A servo motor's encoder and internal leads need a wall round them that also carries both connectors. Measure z from the joint with the bearing shield in front.

- In front: a 75.94 mm spigot, 1.5 high, an O-ring in a face groove from 76.5 to 80.5 mm diameter, and M3 threads at (±22.5, ±37.5). The housing must come off while the motor stays closed.
- Behind: a cover with the same spigot and O-ring, held by four M4 screws at (±37.5, ±22.5) that reach in 7.5 mm.
- Inside: posts and most leads within 71 mm diameter, the earth lead within 73.4 mm, near z = 22, and the winding plug within 72.7 mm, up to z = 14.6; the lead loop's middle lies at z = 57, and its tie reaches 59.8, in the hollow of the cover.
- On top: two M23 receptacles at z = 12.8 and 43. Each needs a 20 mm hole, a flat of 25.5 mm square and four M2.5 x 6 screws on a 20 mm square, which enter 3.1 mm.
- Outside: within 85 mm square, with the corners open for M6 screws on a 100 mm circle; length at most 70 mm.
- Splash-tight. 5,000 a year.

The section can stay the same from end to end, so 6063 is extruded, sawn, and faced to 59 mm, as the O-rings seal on its ends. That needs no draft, and the long screw passages come with the profile: 4 mm ways for the M3 screws and 3.3 mm ports, ready to be tapped M4 for the cover.

A 75 mm bore leaves 5 mm of wall at the flats. Each end is bored to 76 H8, 2 mm deep, to centre on its spigot. The M3 heads sink 6 mm into the rear face, under the cover, so the housing has fastenings of its own.

For the gaskets, a seat 29 mm wide is milled 0.3 mm deep along the top. The receptacles' threads are blind: the drill goes 4.6 mm into about 6 mm of wall, so no water passes along a screw. The price is a short grip of 3.1 mm on each M2.5 screw.

CAD program (FreeCAD, mm):

```python
"""Feedback housing."""

import math

import FreeCAD as App
import Part
from FreeCAD import Vector

SIDE = 85
HALF = SIDE / 2
CHANNEL_MOUTH = 27
CHANNEL_LEAN = 12
CHANNEL_R = 5
LOBE_R = 4
LOBE_OUT, LOBE_ASIDE = 37.5, 22.5
SCREW_PLACES = [(a * LOBE_OUT, b * LOBE_ASIDE) for a, b in ((1, 1), (-1, 1), (-1, -1), (1, -1))]
HOUSING_SCREW_PLACES = [(y, x) for x, y in SCREW_PLACES]
SHEET = 0.5
END_RING_T = 2  # a ring at each end of the motor's stator; the lengths here, but for HOUSING_L, only give HOUSING_X, from the motor's mounting face to this part's z = 0
STATOR_SHEETS = 62
IRON_L = STATOR_SHEETS * SHEET
FRONT_L = 22.5
STACK_L = IRON_L + 2 * END_RING_T
REAR_L = 17.5
HOUSING_L = 59
STACK_X = FRONT_L
REAR_X = STACK_X + STACK_L
HOUSING_X = REAR_X + REAR_L
EDGE = 0.3
REGISTER_D, REGISTER_DEPTH = 76, 2
HOUSING_BORE, SCREW_WAY_D, SCREW_PORT_D, PORT_THREAD_DEPTH = 75, 4, 3.3, 10
HEAD_ROOM_D = 6
HEAD_ROOM_DEPTH = 6
SEAT_W, SEAT_DEPTH = 29, 0.3
POWER_X, FEEDBACK_X = 87.8, 118
RECEPTACLE_HOLE, RECEPTACLE_SCREWS = 20, 20
SEAT_THREAD_DEPTH, SEAT_DRILL_DEPTH = 3.9, 4.6  # blind, so that no water gets past the gaskets


def polar(radius, angle):
    return radius * math.cos(math.radians(angle)), radius * math.sin(math.radians(angle))


def turned(point, angle):
    (x, y), (c, s) = point, polar(1, angle)
    return x * c - y * s, x * s + y * c


def slope(angle):
    return math.tan(math.radians(angle))


def rounded(corners):
    """A face through corners (x, y, radius)."""
    arcs = []
    for i, (x, y, radius) in enumerate(corners):
        corner = Vector(x, y, 0)
        back = (Vector(*corners[i - 1][:2], 0) - corner).normalize()
        ahead = (Vector(*corners[(i + 1) % len(corners)][:2], 0) - corner).normalize()
        half_angle = back.getAngle(ahead) / 2
        reach = radius / math.tan(half_angle)
        middle = (back + ahead).normalize() * (radius / math.sin(half_angle) - radius)
        arcs.append((corner + back * reach, corner + middle, corner + ahead * reach))
    edges = []
    for i, arc in enumerate(arcs):
        edges.append(Part.Arc(*arc).toShape())
        edges.append(Part.LineSegment(arc[2], arcs[(i + 1) % len(arcs)][0]).toShape())
    return Part.Face(Part.Wire(edges))


def revolved(corners):
    """A solid from the half section through corners (radius, z), revolved about z."""
    points = [Vector(r, 0, z) for r, z in corners]
    return Part.Face(Part.makePolygon(points + points[:1])).revolve(Vector(0, 0, 0), Vector(0, 0, 1), 360)


def body_corners():
    root = (CHANNEL_MOUTH + HALF * slope(CHANNEL_LEAN)) / (1 + slope(CHANNEL_LEAN))
    channel = [((HALF, CHANNEL_MOUTH), LOBE_R), ((root, root), CHANNEL_R), ((CHANNEL_MOUTH, HALF), LOBE_R)]
    return [(*turned(point, quarter), radius) for quarter in range(0, 360, 90) for point, radius in channel]


def blind_hole(d, depth, thread, thread_depth):
    """A drilled and tapped hole with its point, down from z = 0."""
    wall = [(0, 0), (thread / 2, 0), (thread / 2, thread_depth), (d / 2, thread_depth)]
    wall += [(d / 2, depth), (0, depth + d / 2 / slope(70))]
    return revolved([(r, -z) for r, z in wall])


def holes(d, depth, places):
    """Round holes down from the rear face."""
    return [Part.makeCylinder(d / 2, depth, Vector(x, y, HOUSING_L - depth)) for x, y in places]


def receptacle_screw_places(centre):
    return [(centre + a * RECEPTACLE_SCREWS / 2, b * RECEPTACLE_SCREWS / 2) for a in (-1, 1) for b in (-1, 1)]


# as extruded: the side lobes have ports for the cover screws, and the housing's own screws pass through the others
housing = rounded(body_corners()).extrude(Vector(0, 0, HOUSING_L))
housing = housing.cut(Part.makeCylinder(HOUSING_BORE / 2, HOUSING_L))
housing = housing.cut(holes(SCREW_PORT_D, HOUSING_L, SCREW_PLACES))
housing = housing.cut(holes(SCREW_WAY_D, HOUSING_L, HOUSING_SCREW_PLACES))

# a register at each end
for face, way in ((0, 1), (HOUSING_L, -1)):
    r = REGISTER_D / 2
    housing = housing.cut(revolved([(0, face), (r + EDGE, face), (r, face + way * EDGE), (r, face + way * REGISTER_DEPTH), (0, face + way * REGISTER_DEPTH)]))

# at the rear, room for the heads of its screws, and M4 for the cover
housing = housing.cut(holes(HEAD_ROOM_D, HEAD_ROOM_DEPTH, HOUSING_SCREW_PLACES))
housing = housing.cut(holes(4, PORT_THREAD_DEPTH, SCREW_PLACES))

# the milled seat of the receptacles, with their holes and M2.5 threads
seat_y = HALF - SEAT_DEPTH
housing = housing.cut(Part.makeBox(SEAT_W, 2 * SEAT_DEPTH, HOUSING_L, Vector(-SEAT_W / 2, seat_y, 0)))
centres = [x - HOUSING_X for x in (POWER_X, FEEDBACK_X)]
for centre in centres:
    housing = housing.cut(Part.makeCylinder(RECEPTACLE_HOLE / 2, HALF / 2, Vector(0, seat_y, centre), Vector(0, -1, 0)))
tapped = blind_hole(2.05, SEAT_DRILL_DEPTH, 2.5, SEAT_THREAD_DEPTH).rotated(Vector(0, 0, 0), Vector(1, 0, 0), -90)
housing = housing.cut([tapped.translated(Vector(x, seat_y, z)) for centre in centres for z, x in receptacle_screw_places(centre)])

result = housing.removeSplitter()
Part.show(result)
```
